The hub carries a magnet ring on the rear end of a steel motor shaft that turns at up to 4,141 rpm. Keep its inertia low. It must come off again when the rear bearing is changed.

All distances are rearward from that bearing's rear face. The shaft end is 24.96 mm across and 3.5 long, with a 0.3 mm chamfer at its tip. It is hollow: a ball bearing 23 mm across sits flush in it. The bearing's inner ring is 27.4 mm across. A fixed plate surrounds the hub: bore 28.4 mm from 0.8 to 1.7, then a flat face at 1.7. The magnet ring, 41 × 56 × 1 mm, has its front face, which is glued to the hub, at 4.7 and is read from behind. Inside it turns a slower disc, 34 mm across, whose front face is at 3.9; that one is removed first. Motor heat reaches the shaft, and the motor's stray field should be kept from the ring. 1,500 a year.

A bonded joint on a warm steel shaft lasts better if both sides grow alike, so the hub is steel. Free-cutting 11SMnPb30 turns quickly, and behind the magnets it also helps to screen the motor's field. Bore and ring pilot are cut in one chucking, so the ring runs true.

A sleeve 27.2 mm across passes the plate with 0.6 mm of air and stops on the bearing's inner ring, which sets the magnet's height. The hub covers the full 3.5 mm of shaft; the 0.3 mm chamfers on the shaft end and in the hub's bore leave 2.9 mm for the bond.

The rim behind the magnets is only 0.8 mm thick, since mass out there costs most inertia. Nearer the shaft the web is 1.3 mm and keeps 0.5 mm from the plate. The rear is recessed to 39 mm for the slower disc. Six holes on a 33 mm circle, drilled 2.5 mm and tapped M3 through the 1.3 mm web, take a puller, which spares the rim. Plain holes would give it nothing to grip: with the plate 0.5 mm beyond the web, no nut or hook fits there. The puller's screws may stand out by no more than that 0.5 mm. The bond is a low-strength threadlocker: at about 4 N/mm² its 228 mm² let go at 0.91 kN, or 0.15 kN a screw. Each screw pulls 2.9 mm outside the sleeve and loads some 9 mm of web in bending to about 175 N/mm²; the steel yields at about 300. With three screws and a retaining compound of 10 N/mm² it would be about 870, and the web would stay bent. The threadlocker still holds 11 N m, twelve times the motor's peak torque. The puller's foot presses on the outer ring of the bearing in the shaft end.

CAD program (OpenSCAD, mm):

```openscad
/* Motor encoder hub. Steel, so that it grows with the shaft that it is bonded to; its thin rim keeps the rotor's inertia low.

It comes out with rotor and rear plate when the rear bearing is changed. The six holes are for a puller: drilled here, and tapped M3 through the web.
z = 0 is the face that the magnet ring is glued to, 4.7 mm behind the bearing's rear face; +Z points forward, to the bearing. */

$fn = 192;

BOND = 0.04;
EDGE = 0.3;
FINE_EDGE = 0.2;
AIR = 0.5;  // between faces that turn against each other
LENGTH = 70.4;
FLANGE_H = 3;
SPLINE_H = 6.5;
RACE_PROUD = 1;
RING_H = 16;
BRIM_H = 3;
FRONT_FLANGE_H = 8;
WAIST_H = 9;
REAR_FLANGE_H = 5;
HOUSING_H = FRONT_FLANGE_H + WAIST_H + REAR_FLANGE_H;
Z_FLANGE = LENGTH - FLANGE_H;
Z_SPLINE = Z_FLANGE - SPLINE_H;
Z_RING_TOP = Z_SPLINE - RACE_PROUD;
Z_RING = Z_RING_TOP - RING_H;
Z_FRONT = Z_RING - BRIM_H;
Z_REAR = Z_FRONT - HOUSING_H;
JOURNAL_D = 25;  // the bore of the shaft's other ball bearing, a 6805
PLATE_H = 2;
PLATE_RELIEF_H = 0.3;
Z_PLATE = Z_REAR - PLATE_H;
Z_REAR_BEARING = Z_PLATE + PLATE_H;
PILLAR_H = 5;
SENSOR_H = 0.9;
Z_BOARD_TOP = Z_PLATE - PILLAR_H;
MOTOR_RING_D = 56;
MOTOR_RING_BORE = 41;
ENCODER_RING_H = 1;
ENCODER_GAP = 0.4;
HUB_WEB = 0.8;
HUB_GAP = 0.4;
HUB_SLEEVE_D = 27.2;
HUB_RECESS_D = 39;
HUB_STEP_D = 41;
HUB_PILOT_H = 0.7;
PULLER_PCD = 33;
PULLER_ANGLES = [0, 60, 120, 180, 240, 300];
PULLER_HOLE_D = 2.5;  // tapping drill for M3; six screws spare the thin web
Z_ENCODER = Z_BOARD_TOP + SENSOR_H + ENCODER_GAP;
Z_ENCODER_BACK = Z_ENCODER + ENCODER_RING_H;
Z_MOTOR_HUB_TOP = Z_PLATE + PLATE_RELIEF_H - AIR;
Z_SHAFT = Z_ENCODER_BACK + HUB_WEB + HUB_GAP;

// The half section's corners, as rows [diameter, height, chamfer]: up the outside, down the inside.
MOTOR_HUB = [
    [MOTOR_RING_BORE - BOND, Z_ENCODER_BACK - HUB_PILOT_H, FINE_EDGE],
    [MOTOR_RING_BORE - BOND, Z_ENCODER_BACK, 0],
    [MOTOR_RING_D, Z_ENCODER_BACK, FINE_EDGE],
    [MOTOR_RING_D, Z_ENCODER_BACK + HUB_WEB, FINE_EDGE],
    [HUB_STEP_D, Z_ENCODER_BACK + HUB_WEB, 0],
    [HUB_STEP_D, Z_MOTOR_HUB_TOP, FINE_EDGE],
    [HUB_SLEEVE_D, Z_MOTOR_HUB_TOP, 0],
    [HUB_SLEEVE_D, Z_REAR_BEARING, 0],
    [JOURNAL_D, Z_REAR_BEARING, EDGE],
    [JOURNAL_D, Z_SHAFT, 0],
    [HUB_RECESS_D, Z_SHAFT, 0],
    [HUB_RECESS_D, Z_ENCODER_BACK - HUB_PILOT_H, 0]
];

// The point at a distance from one point towards another.
function towards(point, other, distance) =
    point + (other - point) / norm(other - point) * distance;

// The corners [radius, height] of a turned piece's half section, chamfers cut.
function corners(rows) =
    let (n = len(rows), points = [for (row = rows) [row[0] / 2, row[1]]])
    [for (k = [0 : n - 1])
        let (edge = rows[k][2])
        each edge > 0
            ? [for (other = [points[(k + n - 1) % n], points[(k + 1) % n]])
                towards(points[k], other, edge)]
            : [points[k]]];

module half_section(rows, datum) {
    translate([0, -datum])
        polygon(corners(rows));
}

module bolt_circle(pcd, angles) {
    for (angle = angles)
        rotate([0, 0, angle])
            translate([pcd / 2, 0, 0])
                children();
}

module hub() {
    difference() {
        rotate_extrude()
            half_section(MOTOR_HUB, Z_ENCODER_BACK);
        bolt_circle(PULLER_PCD, PULLER_ANGLES)
            cylinder(d = PULLER_HOLE_D, h = 2 * (Z_REAR_BEARING - Z_ENCODER_BACK), center = true);
    }
}

hub();
```
